We need the service-side wall of a floor cabinet for switchgear, 120 a year. Measure y rearward from the machine's upright axis and z from the floor.

The cabinet's hood butts against this wall's inner face. Its outside runs from y = −320 to 845 and up to z = 1,040, then slopes from y = 657 down to z = 838 at the rear, with 3.5 mm outer radii. Below is a steel deck at z = 180 with M5 threads 16 mm in from the wall's outer face, at y = −250, 260 and 780.

Two flush doors close it. The front one spans y = −265 to 235, the rear one 281 to 815, both z = 221 to 999; the rear one's upper corner is cut from (815, 789) to (619, 999). Their hinges take M4 screws at y = 250.5 and 265.5, 15 mm above and below z = 265, 600 and 940, into a 4 mm post behind. An M8 bolt sits at y = −95, z = 198. The wall carries doors, no machine loads.

The wall carries only doors, and 120 a year don't justify a press tool, so I laser-cut it from 1.5 mm DC01 and give it a single bend. That bend is the foot: a flange turned inward onto the deck, with three 5.5 mm holes over the M5 threads.

The outline follows the hood's outside, with 3.5 mm corners to match its bends, so that the two can be welded along that edge. Each opening is 3 mm larger than its door all round. That leaves a strip 40 mm wide between the doors, too limp alone to hang them on. The hinge screws therefore pass through 4.5 mm holes into the post behind. Above and below the openings 38 mm remain, and 27 mm at the rear.

Hands reach through these openings during service, so the cut edges are broken by 0.3 mm. The wall is powder coated once the cabinet is welded.

The model, in CadQuery:

```python
"""Door side. x runs forward from the machine's upright axis, so it is minus the brief's y; y is the height over the floor, the brief's z. z = 0 is the wall's outer face, and z runs into the cabinet."""

from math import radians, sqrt, tan
import cadquery as cq

CLEAR = {4: 4.5, 5: 5.5, 8: 9}
EDGE_BREAK = 0.3  # on cut edges that a hand meets; pieces too long or too thin for the tumbler are dressed with a flap disc before they are coated
DECK_TOP = 180
FRONT, REAR, TOP, RIDGE, SLOPE = -320, 845, 1040, 657, 47
T, R, FOOT = 1.5, 2, 22
FOLD = T + R
EAVES = TOP - (REAR - RIDGE) * tan(radians(SLOPE))

CABINET_SCREW = (5, 8)
CABINET_SCREWS = [(-y, 16) for y in (-250, 260, 780)]
SILL_BOLT = (95, 198)  # under the front door
HINGE_Z = (265, 600, 940)
HINGE_SCREW, HINGE_HOLES = (4, 6), (14, 15)
FRONT_HINGE, REAR_HINGE = 236.5, 279.5
FRONT_OPENING = [(-268, 218), (238, 218), (238, 1002), (-268, 1002)]
REAR_OPENING = [(278, 218), (818, 218), (818, 790), (620, 1002), (278, 1002)]


def plate(corners):
    """A flat piece of the wall's thickness, from corners (y, z) of the brief."""
    return cq.Workplane("XY").polyline([(-y, z) for y, z in corners]).close().extrude(T)


# The wall
corners = [(FRONT, DECK_TOP + FOLD), (REAR, DECK_TOP + FOLD), (REAR, EAVES), (RIDGE, TOP), (FRONT, TOP)]
wall = plate(corners).edges("|Z").edges("not <Y").fillet(FOLD)

# The foot flange with its bend
outer, inner = FOLD - FOLD * sqrt(0.5), FOLD - R * sqrt(0.5)
foot = (
    cq.Workplane("YZ", origin=(-REAR, DECK_TOP, 0))
    .moveTo(FOLD, 0)
    .threePointArc((outer, outer), (0, FOLD))
    .lineTo(0, FOLD + FOOT)
    .lineTo(T, FOLD + FOOT)
    .lineTo(T, FOLD)
    .threePointArc((inner, inner), (FOLD, T))
    .close()
    .extrude(REAR - FRONT)
)
side = wall.union(foot)

# The door openings
for opening in (FRONT_OPENING, REAR_OPENING):
    side = side.cut(plate(opening).edges("|Z").fillet(2))


def is_cut_edge(edge):
    """Whether an edge runs along the sheet's cut border, not across its thickness or along the bend."""
    c = edge.Center()
    in_bend = c.y < DECK_TOP + FOLD + 0.1 and c.z < FOLD + 0.1
    return edge.Length() > T + EDGE_BREAK and not in_bend


# The chamfers run on round the bend and the small corners
side = side.edges().filter(is_cut_edge).chamfer(EDGE_BREAK)

# Round holes, which stay sharp
hinge_spots = [
    (-y, z + s * HINGE_HOLES[1])
    for y in (FRONT_HINGE + HINGE_HOLES[0], REAR_HINGE - HINGE_HOLES[0])
    for z in HINGE_Z
    for s in (-1, 1)
]
hinge_holes = cq.Workplane("XY").pushPoints(hinge_spots).circle(CLEAR[HINGE_SCREW[0]] / 2).extrude(T)
sill_hole = cq.Workplane("XY").center(*SILL_BOLT).circle(CLEAR[8] / 2).extrude(T)
foot_holes = (
    cq.Workplane("XZ", origin=(0, DECK_TOP, 0))
    .pushPoints(CABINET_SCREWS)
    .circle(CLEAR[CABINET_SCREW[0]] / 2)
    .extrude(-T)
)

result = side.cut(hinge_holes).cut(sill_hole).cut(foot_holes)
```
